- Seals the end cap of a pump's bearing housing against oil.
- Datum: the shaft's axis.
- The housing's end face and the cap are both 123 mm across, joined by four M8 bolts on a 104 mm circle, at 45° to the centre lines.
- A bearing's locating ring, 86.6 mm across and 1.7 mm thick, lies on the housing's face. The cap has a recess over it, 90 mm across and 1 mm deep.
- The ring carries the shaft's thrust. It needs a little end play, about 0.1 mm, and must not be pinched.
- Oil stands up to 24 mm below the shaft's axis, so the foot of the joint is always under oil, and the rest is splashed. The housing is vented, no pressure.
- 1,000 a year.

This gasket also sets the shaft's end play. The locating ring has the cap's 1 mm recess plus the gasket to lie in. The gasket is 0.8 mm nitrile-bonded fibre sheet that measures no less, so that is 1.8 mm of room for a 1.7 mm ring. The sheet hardly gives under evenly tightened bolts and keeps the play close to 0.1 mm. Rubber is too soft to set this play. A 1 mm nitrile sheet would have to be pressed to 0.8 mm and no further. If the bolts squeezed it to 0.7 mm, the play would be gone and the ring could be pinched, and that takes only a twelfth of a turn more on an M8 bolt.

The 90 mm opening matches the cap's recess and clears the ring by 1.7 mm all round, so no sheet gets under it. The outside follows the 123 mm joint.

Four 9 mm bolt holes leave 2.5 mm of sheet toward the opening and 5 mm toward the outside. That is enough to cut cleanly on a steel-rule die and to handle without tearing. The nitrile binder stands the oil.

CAD program (CadQuery, mm):

```python
"""Cap gasket."""

import cadquery as cq

M8_CLEAR = 9
GASKET_T = 0.8  # firm fibre sheet, since it sets the shaft's end play
NECK_D = 123
CAP_PCD = 104
CAP_STEPS = [(90, 1)]  # diameter and depth

result = (
    cq.Workplane("XY")
    .circle(NECK_D / 2)
    .circle(CAP_STEPS[0][0] / 2)
    .extrude(GASKET_T / 2, both=True)
    # A bolt circle of four holes that straddle the centre lines.
    .cut(
        cq.Workplane("XY")
        .polarArray(CAP_PCD / 2, 45, 360, 4)
        .circle(M8_CLEAR / 2)
        .extrude(GASKET_T, both=True)
    )
)
```
